- Carries the two charging contacts on the rear wall of a mobile robot and insulates them from it.
- Datum: midway between the contacts.
- Contacts: at ±40 mm, each a 30 mm round head, 6 mm thick, on an M8 stud that passes through to a nut and cable lug inside.
- Wall: 3 mm aluminium, with a 30 mm hole round each stud and M5 threads at (±75, ±15) mm.
- Room: 300 mm wide; a vent plug limits it to 45 mm above the datum.
- Sprung dock pins press on each contact with up to 20 N, at 36 V and 10 A. Nothing else may stand out as far as the contact faces.
- Splashes must not enter the robot through the wall's holes (IP54). Traces of hydrogen sulphide.
- 60 a year.

Insulation and a tight seat in the wet point to acetal, which takes up little water and mills cleanly. At 60 a year a mould would not pay, so the block is milled and drilled from the front, then turned over for its back.

It measures 170 × 50 × 15 mm, which covers both wall holes and the four screws. The stud holes are 8.2 mm. In the wall's 30 mm holes the M8 nuts keep 7.5 mm of air to the metal.

Round each stud the back has a groove 1.5 mm deep for an O-ring of 34 × 2 mm. It encircles the wall's hole, so water behind the block stays out there; sealant closes the stud holes. The four M5 threads also pass through the wall, outside the rings, so their screws are set in sealant too. The screw heads sink into counterbores 6 mm deep, 1 mm below the face and well behind the contacts, with 9 mm of plastic left under them.

The model, in CadQuery:

```python
"""Contact block."""

import cadquery as cq

CLEAR = {3: 3.4, 4: 4.5, 5: 5.5, 6: 6.6, 8: 9.0}
ORING_GROOVE = (2.7, 1.5)  # squeezes a cord of 2 by 25 %


def corners(dx, dy, x=0, y=0):
    """Four spots, dx and dy to each side of a middle."""
    return [(x + i * dx, y + j * dy) for i in (-1, 1) for j in (-1, 1)]


M5_SINK = (10, 6)
DOCK = (170, 50, 15)
DOCK_SCREWS = corners(75, 15)
CONTACT_X = 40
CONTACT_RING = 34


def ring_groove(spots, bore):
    """The groove of an O-ring with this bore and a cord of 2."""
    return (
        cq.Workplane("XY")
        .pushPoints(spots)
        .circle((bore + 2 + ORING_GROOVE[0]) / 2)
        .circle((bore + 2 - ORING_GROOVE[0]) / 2)
        .extrude(ORING_GROOVE[1])
    )


DOCK_R, CONTACT_SPOTS, CONTACT_HOLE = 6, [(-CONTACT_X, 0), (CONTACT_X, 0)], 8.2

result = (
    cq.Workplane("XY")
    .box(*DOCK, centered=(True, True, False))
    .edges("|Z")
    .fillet(DOCK_R)
    .faces(">Z")
    .workplane(origin=(0, 0, 0))
    .pushPoints(DOCK_SCREWS)
    .cboreHole(CLEAR[5], *M5_SINK)
    .faces(">Z")
    .workplane(origin=(0, 0, 0))
    .pushPoints(CONTACT_SPOTS)
    .hole(CONTACT_HOLE)
    .cut(ring_groove(CONTACT_SPOTS, CONTACT_RING))
)
```
